- End cap of a drone's arm. It closes the tube, carries a navigation lamp and anchors an elastic cord that runs inside the arm.
- Datum: tube axis, zero at the tube's end face, outward positive.
- Tube bore 23 mm. The motor housing around it ends flush with the tube; its upper shell is 41 mm wide, its top is 19 mm above the axis, and two shallow grooves run along the top, 7 mm either side of the middle.
- Lamp: body 12 mm across and 14 mm long, flange 17 mm, two thin leads inward.
- Cord: 2.5 mm silicone, knotted on, pulling inward with up to 9 N, about 7 mm above the axis and clear of the lamp's leads.
- Sun, light rain, vibration.
- 400 a year.

Loads are small and the shape blends a rectangle into a round, so a print without tooling suits 400 a year. ASA stands up to sunlight.

A rim 38 × 41 mm covers the end of the upper shell and tapers over about 10 mm to a round boss for the lamp. Two grooves carry the housing's lines on down the slope. The nose stands out 13 mm in all. It is printed lamp end down, with support.

A spigot 22.7 mm across and 6 mm long is glued into the tube, with 0.15 mm for the glue all round. The lamp sits in a 12.3 mm bore that runs right through, so its leads pass straight into the arm.

The cord's eye stands behind the spigot, 7.2 mm above the axis. It is 3 mm thick with a 3 mm hole. It joins the spigot's ring over about 4.5 × 3 mm, so 9 N gives under 1 MPa of direct pull.

The part in build123d (millimetres):

```python
"""Lamp nose."""

from functools import cache
from build123d import *

TUBE_BORE = 23
LID_W = 41
POD_TOP = 19
NOSE_L, NOSE_RIM, NOSE_TIP, NOSE_BOSS, NOSE_SPIGOT, LAMP_D, POD_GROOVE = 13, 1.2, 25, 2, 6, 12, 7
CORD_EYE, CORD_HOLE, CORD_R = (7, 3, 8), 3, 7.2  # on the lamp nose
UP = (Align.CENTER, Align.CENTER, Align.MIN)
DOWN = (Align.CENTER, Align.CENTER, Align.MAX)


def facing(point, way):
    """A place whose z points the given way."""
    return Location(Plane(origin=point, z_dir=way))


def drill(places, d, depth):
    """Holes that run down each place's z."""
    with Locations(*places):
        Cylinder(d / 2, depth, align=DOWN, mode=Mode.SUBTRACT)


@cache
def make_lamp_nose():
    """Closes the arm's end, carries the lamp and anchors the elastic cord; z runs outward and -x up. The lid's two grooves run on down its top."""
    slope_l = NOSE_L - NOSE_BOSS
    with BuildPart() as nose:
        with BuildSketch(Plane.XY.offset(NOSE_RIM)) as rim:
            RectangleRounded(2 * POD_TOP, LID_W, 1)
        with BuildSketch(Plane.XY.offset(slope_l)):
            RectangleRounded(NOSE_TIP, NOSE_TIP, NOSE_TIP / 2 - 0.5)
        loft()
        extrude(rim.sketch, -NOSE_RIM)
        with Locations((0, 0, slope_l)):
            Cone(NOSE_TIP / 2 - 0.5, NOSE_TIP / 2 - 1.5, NOSE_BOSS, align=UP)
        for side in (-1, 1):
            start = Vector(-POD_TOP - 0.4, side * POD_GROOVE, 0)
            with Locations(facing(start, Vector(-NOSE_TIP / 2 - 0.8, side * POD_GROOVE / 2, slope_l) - start)):
                Cylinder(2, 2 * NOSE_L, mode=Mode.SUBTRACT)
        Cylinder(TUBE_BORE / 2 - 0.15, NOSE_SPIGOT, align=DOWN)
        chamfer(nose.edges().group_by(Axis.Z)[0], 0.6)
        drill([(0, 0, NOSE_L)], LAMP_D + 0.3, NOSE_L + NOSE_SPIGOT)
        with BuildSketch(Plane.XZ) as eye:
            with Locations((-CORD_R, -NOSE_SPIGOT - CORD_EYE[2] / 2)):
                Rectangle(CORD_EYE[0], CORD_EYE[2])
                Circle(CORD_HOLE / 2, mode=Mode.SUBTRACT)
            fillet(eye.vertices().group_by(Axis.Y)[0], 2.5)
        extrude(amount=CORD_EYE[1] / 2, both=True)
    return nose.part


result = make_lamp_nose()
```
